At each end of its travel, the 630 kg bridge of a measuring machine runs into a hydraulic shock absorber at up to 300 mm/s, and its drive may still be pushing with 660 N. Design the block that holds the absorber on the granite.

The absorber has an M20 × 1.5 body, threaded over its length, and a stroke of 50 mm. Its axis must lie level, 34 mm above the stone, to meet the edge of a plate. A lock nut 30 mm across flats goes on its front. The stone has two M8 threaded inserts, 44 mm apart, square to the absorber's axis and centred under it.

The absorber's position along its axis must be adjustable. The space is dry, under covers. Sixteen blocks a year are needed.

The bridge brings ½ × 630 × 0.3² = 28 J. Over 50 mm that is 570 N. With the drive's 660 N the absorber has to hold 1230 N, acting 34 mm above the stone.

The block is 70 mm wide, 30 mm along the absorber and 48 mm high. Tipping about its rear edge, 15 mm from the screws, loads each by 1230 × 34 / 15 / 2 = 1390 N, which is light for M8.

It is milled from S235 and blackened. The M20 × 1.5 thread goes right through, so the absorber screws in or out to set where it begins to work, and the nut locks it. Thirty millimetres of thread hold it straight.

The screws stand in 9 mm deep counterbores. These come no closer than about 5 mm to the big thread, and 4 mm of steel remains above it.

The part in OpenSCAD (millimetres):

```openscad
// Damper block.

$fn = 96;

STOP_H = 48;
STOP_T = 30;
BUFFER = 20;
BUFFER_Z = 34;
DAMPER_D = 20;
STOP_W = 70;
SCREW_X = 22;
CLEARANCE = 9;
COUNTERBORE = 15;
SUNK = 9;
eps = 0.01;

// Clearance hole with its counterbore; the origin lies on the outer face.
module sunk_screw(thickness) {
    translate([0, 0, -thickness - eps])
        cylinder(d = CLEARANCE, h = thickness + 2 * eps);
    translate([0, 0, -SUNK])
        cylinder(d = COUNTERBORE, h = SUNK + eps);
}

difference() {
    translate([-STOP_W / 2, -BUFFER - STOP_T, 0])
        cube([STOP_W, STOP_T, STOP_H]);

    for (x = [-SCREW_X, SCREW_X])
        translate([x, -BUFFER - STOP_T / 2, STOP_H])
            sunk_screw(STOP_H);

    // Damper
    translate([0, -BUFFER + eps, BUFFER_Z])
        rotate([90, 0, 0])
            cylinder(d = DAMPER_D, h = STOP_T + 2 * eps);
}
```
